A silicone switch dome has to be held down on its seat in an aluminium frame, tight round its whole rim and without touching the part that moves. All sizes are from the dome's centre.

Seat: a flat land 42 mm across, with a 26 mm opening. Three M3 holes, tapped 8 mm deep, lie at 18 mm radius, at 90, 210 and 330 degrees. A peg 3 mm thick and 2.7 mm high stands at 17.5 mm radius, at 270 degrees.

Dome: its rim is 30 mm across and 1.5 mm thick. A lug of the same thickness, 6 mm wide, runs out over the peg to 21 mm radius. The moving web lies within 25.4 mm diameter and rises 3 mm.

The screws have 5.6 mm heads. The rider's weight doesn't reach this part. It works indoors and on dry pavements, and we need 400,000 a year.

Only its screws and the silicone's squeeze load this ring, so ABS is enough, and at 400,000 a year it is moulded.

It covers the land at 42 mm and is 3 mm thick. The underside has a recess 30.4 mm across and 1.2 mm deep. When the ring sits on the metal, the 1.5 mm rim is squeezed by 0.3 mm, a fifth of its thickness, however hard the screws are driven. A notch of the same depth, 6.4 mm wide, takes the lug and runs out through the edge.

The recess ends at 15.2 mm radius, just where the screw heads begin (18 - 2.8 mm). The heads therefore press on plastic that stands on metal, and don't bend the ring over the silicone. The bore is 26 mm at the foot and 25.8 mm at the top, clear of the web. The peg ends 0.3 mm below the top face, in a 3.3 mm hole. Bore and outside have 2 degrees of draft.

The model, in CadQuery:

```python
"""Dome ring."""

import cadquery as cq

DOME_HOLE = 26
DOME_SEAT_R = 21
DOME_SCREW_R = 18
RING_T = 3
DOME_FLANGE_T = 1.5
PEG_D, PEG_R, LUG_W = 3, 17.5, 6  # a peg on each seat clocks the dome by its lug, and the ring with it


def post(diameter, height, draft):
    """A round post of that diameter at its foot, narrowed by the draft on the way up."""
    return cq.Workplane("XY").circle(diameter / 2).extrude(height, taper=draft)


def dome_lug(grow, height, draft):
    y0, y1 = -DOME_SEAT_R - 20 * grow, -DOME_HOLE / 2 - 0.5
    return (
        cq.Workplane("XY")
        .center(0, (y0 + y1) / 2)
        .rect(LUG_W + 2 * grow, y1 - y0)
        .extrude(height, taper=draft)
    )


ring = (
    post(2 * DOME_SEAT_R, RING_T, 2)
    .cut(post(DOME_HOLE, RING_T, 2))
    .cut(post(DOME_HOLE + 4.4, DOME_FLANGE_T - 0.3, 2))
    .cut(dome_lug(0.2, DOME_FLANGE_T - 0.3, 2))
)

result = (
    ring.faces(">Z")
    .workplane(origin=(0, 0, 0))
    .pushPoints([(0, -PEG_R)])
    .hole(PEG_D + 0.3)
    .polarArray(DOME_SCREW_R, 90, 360, 3)
    .hole(3.3)
)
```
